Carries a robot's covers outside each wheel; on the right side it also carries a towing hitch. x runs outwards from the centreline, y backwards, z up from the floor.
- Deck: top at z 310, edge at x 137, M6 threads at x 112 and 127, y ±58.
- Tyre: x 130 to 210, top at z 290.
- Cover: inner face at x 262.5. Its shoulder slopes at 50 degrees, with its underside at z 322.6 above x 228.
- M5 cover screws at y ±58, z 259 and y 0, z 125. An M5 buffer at y 60, z 129.
- A cover stay is held by two M4 screws at x 215, y ±7, on top.
- Hitch lug: 30 wide and 12 thick, welded on at y 25, top at z 113.
- Load: a 340 N pull along y at x 282, z 129. The drive force acts at the floor. The robot has one axle, and only the drawbar keeps it from tilting, so the hitch also takes 340 × 0.129 = 44 N m about x.
- The wheel must come off once this part is unscrewed.
- 200 a year, both sides together.

Pull and drive force together twist the arm over the tyre with 340 × 0.310 = 105 N m. A strip 140 wide and 6 thick, less its two M4 holes, sees 3 × 105,400 / (132 × 36) = 67 MPa in shear. S235 bears that and takes the lug's weld.

The strip lies on the deck, passes 20 mm above the tyre, bends down parallel to the shoulder and drops to z 101 against the cover's face. Those are two bends, with an inner radius equal to the thickness. The blank is laser-cut, so no press tool is needed.

The deck screws stand 116 mm apart, so the twist pulls the two on one side with about 450 N each. Four of them free the wheel.

The cover and buffer holes are tapped straight into the 6 mm plate. One pattern serves both sides, turned half round; the buffer's thread stays empty on the left. The lower corners are cut off by 14 mm.

The part in CadQuery (millimetres):

```python
"""Cover bracket."""

import math
import cadquery as cq

CLEAR = {3: 3.4, 4: 4.5, 5: 5.5, 6: 6.6, 8: 9, 10: 11}  # ISO 273 medium
COVER_X = 264
COVER_T = 1.5
SHOULDER = 50
SIDE_SCREW = (58, 259)
SEAM_SCREW_Z = 125
DECK_Z = 304
DECK_T = 6
DECK_TOP = DECK_Z + DECK_T
BRACKET_T, BRACKET_X0, BRACKET_KNEE = 6, 102, 228
BRACKET_Y, BRACKET_CORNER, BRACKET_Z0 = 70, 14, 101
BRACKET_TOP, BRACKET_FACE = DECK_TOP + BRACKET_T, COVER_X - COVER_T
BRACKET_SCREWS = [(x, y) for x in (112, 127) for y in (-58, 58)]
STAY_SCREWS = [(215, -7), (215, 7)]
LINK_Z = 129
BUFFER_Y = 60

COVER_THREADS = [(-SIDE_SCREW[0], SIDE_SCREW[1]), SIDE_SCREW, (0, SEAM_SCREW_Z)]
FACE_THREADS = [*COVER_THREADS, (BUFFER_Y, LINK_Z)]  # in the plane YZ

# Reaches over the tyre and down outside the wheel; the right one takes the drawbar's pull and its tilting moment
x, z = BRACKET_FACE - BRACKET_T / 2, BRACKET_TOP - BRACKET_T / 2
bend_z = z - (x - BRACKET_KNEE) * math.tan(math.radians(SHOULDER))
dx = BRACKET_T / 2 * math.tan(math.radians(SHOULDER / 2))
dz = BRACKET_T / 2 * math.tan(math.radians((90 - SHOULDER) / 2))
outer = [(BRACKET_KNEE + dx, BRACKET_TOP), (BRACKET_FACE, bend_z + dz)]
inner = [(BRACKET_KNEE - dx, BRACKET_TOP - BRACKET_T), (BRACKET_FACE - BRACKET_T, bend_z - dz)]

bracket = (
    cq.Workplane("XZ")
    .polyline([
        (BRACKET_X0, BRACKET_TOP),
        *outer,
        (BRACKET_FACE, BRACKET_Z0),
        (BRACKET_FACE - BRACKET_T, BRACKET_Z0),
        *inner[::-1],
        (BRACKET_X0, BRACKET_TOP - BRACKET_T),
    ])
    .close()
    .extrude(BRACKET_Y, both=True)
)
for corners, radius in ((outer, 2 * BRACKET_T), (inner, BRACKET_T)):
    for px, pz in corners:
        bracket = bracket.edges(cq.selectors.NearestToPointSelector((px, 0, pz))).fillet(radius)
bracket = bracket.edges("|X").edges("<Z").chamfer(BRACKET_CORNER)

top = cq.Workplane("XY", origin=(0, 0, BRACKET_TOP))
face = cq.Workplane("YZ", origin=(BRACKET_FACE, 0, 0))
bracket = (
    bracket
    .cut(top.pushPoints(BRACKET_SCREWS).circle(CLEAR[6] / 2).extrude(-BRACKET_T))
    .cut(top.pushPoints(STAY_SCREWS).circle(4 / 2).extrude(-BRACKET_T))
    .cut(face.pushPoints(FACE_THREADS).circle(5 / 2).extrude(-BRACKET_T))
)

result = bracket
```
